- This is the belly of a walking robot. It closes the body from below, holds the lower ends of six hip pins and bears the batteries.
- Positions are from the centre line (x), the middle hip row (y) and the top face (z = 0); the nose points to −y.
- Hip pins, 4.97 mm with M3-tapped ends: x ±44, y −170, 0, 170. Up to 210 N sideways each if a leg drive stalls. The pins locate this part.
- M3-tapped spacers stand at (0, −221), (0, 266), (±43, −206), (±44.5, −57), (±44.5, 113) and (±35, 266).
- Four battery holders, 29 × 46 mm and 120 g each, stand at (±21.5, ±85), strapped down round the belly.
- Wire saddles with 19 × 8 mm adhesive pads: (0, −170), (0, 0), (0, 170). A cable socket, 17 × 13 mm, is stuck down at (22.5, −220).
- A socket bracket takes M3 screws from above at (10.5, 262.5) and (24.5, 262.5).
- The robot straddles blocks, so nothing may hang below. Keep it light. 20 a year.

Two side rails joined by rungs do this job with little metal. The frame is laser cut from 4.76 mm 6061-T6 plate, 501 × 101.6 mm. Six windows, 75 mm wide, leave rails of 13.3 mm and rungs of 12 mm, or 17 mm at the tail.

There is a rung under each hip row and one under each pair of batteries. All screws from below are countersunk, so the belly itself stays flush. The two battery straps, 19 mm wide, still pass under it at y −72.5 and 97.5 and stand 1.4 mm proud, so the part as drawn misses the need that nothing hangs below. Two grooves right across the underside, 20 mm wide and 1.6 mm deep, must take them in. The top pockets must then end 1.5 mm short of the grooves, which would otherwise cut through their 0.8 mm skin.

The hip pins sit in pilots 5.05 mm wide and 1.9 mm deep in the top face. Their 0.08 mm of float demands positions true to 0.07 mm, so the six are cut from one zero while the plate lies flat.

The top face is pocketed down to a 0.8 mm skin, with metal left whole round hips and screws. On the rungs the pockets are 9 mm wide, which takes the 8 mm pads of the wire saddles. The bracket's two holes are tapped M3 through solid plate.

The part in CadQuery (millimetres):

```python
"""Lower deck. Here z = 0 is the underside, and the brief's top face lies at z = 4.76."""

import cadquery as cq

IN_3_16 = 4.76
M3_CLEAR, M3_SINK = 3.4, 6.72  # for ISO 10642 M3
LEAD_IN = 0.3
DECK_W, DECK_T = 101.6, IN_3_16
NOSE_Y, TAIL_Y = -227, 274
HIP_X, HIP_PITCH = 44, 170
STATIONS = (-HIP_PITCH, 0, HIP_PITCH)
BAYS = (-HIP_PITCH / 2, HIP_PITCH / 2)
WINDOW_FRONT, WINDOW_REAR = -215, 257
LOWER_WINDOW_W, LOWER_WINDOW_R, RUNG_W = 75, 6, 12
POCKET_RIM, POCKET_FLOOR, POCKET_R, HIP_BOSS, SCREW_BOSS = 1.5, 0.8, 4.2, 7, 4.5
TAIL_SPACER_X, TAIL_SPACER_Y = 35, 266
SPACERS = [(0, -221), (0, TAIL_SPACER_Y), *[(s * x, y) for s in (1, -1) for x, y in ((43, -206), (44.5, -57), (44.5, 113), (TAIL_SPACER_X, TAIL_SPACER_Y))]]
HIP_PILOT_D, HIP_PILOT_H, HIP_SCREW_HOLE = 5.05, 1.9, 3.2
CHARGE_AT = (TAIL_SPACER_X / 2, 270)
CHARGE_FEET = [(-7, -7.5), (7, -7.5)]

HIPS = [(s * HIP_X, y) for s in (1, -1) for y in STATIONS]
CHARGE_FIXINGS = [(CHARGE_AT[0] + x, CHARGE_AT[1] + y) for x, y in CHARGE_FEET]


def rounded_block(x, y, z, width, length, radius):
    return cq.Workplane("XY", origin=(x, y, z)).rect(width, length).extrude(DECK_T).edges("|Z").fillet(radius)


def deck_pockets():
    """Middle, width and length of each pocket; the metal stays whole round every hip and screw."""
    rail_in, rims = LOWER_WINDOW_W / 2, 2 * POCKET_RIM
    screws = {y for x, y in SPACERS if x > rail_in and y > STATIONS[0]}
    bosses = sorted([*[(y, HIP_BOSS) for y in STATIONS], *[(y, SCREW_BOSS) for y in screws], (TAIL_Y, POCKET_RIM)])
    rail_x, rail_w = (rail_in + DECK_W / 2) / 2, DECK_W / 2 - rail_in - rims
    rails = [
        (s * rail_x, (a + after + b - before) / 2, rail_w, b - before - a - after)
        for s in (1, -1)
        for (a, after), (b, before) in zip(bosses, bosses[1:])
    ]
    middle = [(0, y, LOWER_WINDOW_W, RUNG_W - rims) for y in sorted(STATIONS + BAYS)]
    tail = (-TAIL_SPACER_X / 2, (WINDOW_REAR + TAIL_Y) / 2, TAIL_SPACER_X - 2 * SCREW_BOSS, TAIL_Y - WINDOW_REAR - rims)
    return rails + middle + [tail]


deck = cq.Workplane("XY", origin=(0, (NOSE_Y + TAIL_Y) / 2, 0)).rect(DECK_W, TAIL_Y - NOSE_Y).extrude(DECK_T)

rungs = [WINDOW_FRONT - RUNG_W / 2, *sorted(STATIONS + BAYS), WINDOW_REAR + RUNG_W / 2]
for a, b in zip(rungs, rungs[1:]):
    deck = deck.cut(rounded_block(0, (a + b) / 2, 0, LOWER_WINDOW_W, b - a - RUNG_W, LOWER_WINDOW_R))

for x, y, width, length in deck_pockets():
    deck = deck.cut(rounded_block(x, y, POCKET_FLOOR, width, length, POCKET_R))

# seen from the underside, y runs the other way
deck = (
    deck.faces("<Z").workplane(origin=(0, 0, 0))
    .pushPoints([(x, -y) for x, y in SPACERS])
    .cskHole(M3_CLEAR, M3_SINK, 90)
    .faces("<Z").workplane(origin=(0, 0, 0))
    .pushPoints([(x, -y) for x, y in HIPS])
    .cskHole(HIP_SCREW_HOLE, M3_SINK, 90)
)

deck = (
    deck.faces(">Z").workplane(origin=(0, 0, DECK_T))
    .pushPoints(HIPS)
    .cskHole(HIP_PILOT_D, HIP_PILOT_D + 2 * LEAD_IN, 90, HIP_PILOT_H)
    .faces(">Z").workplane(origin=(0, 0, DECK_T))
    .pushPoints(CHARGE_FIXINGS)
    .hole(3)
)

result = deck
```
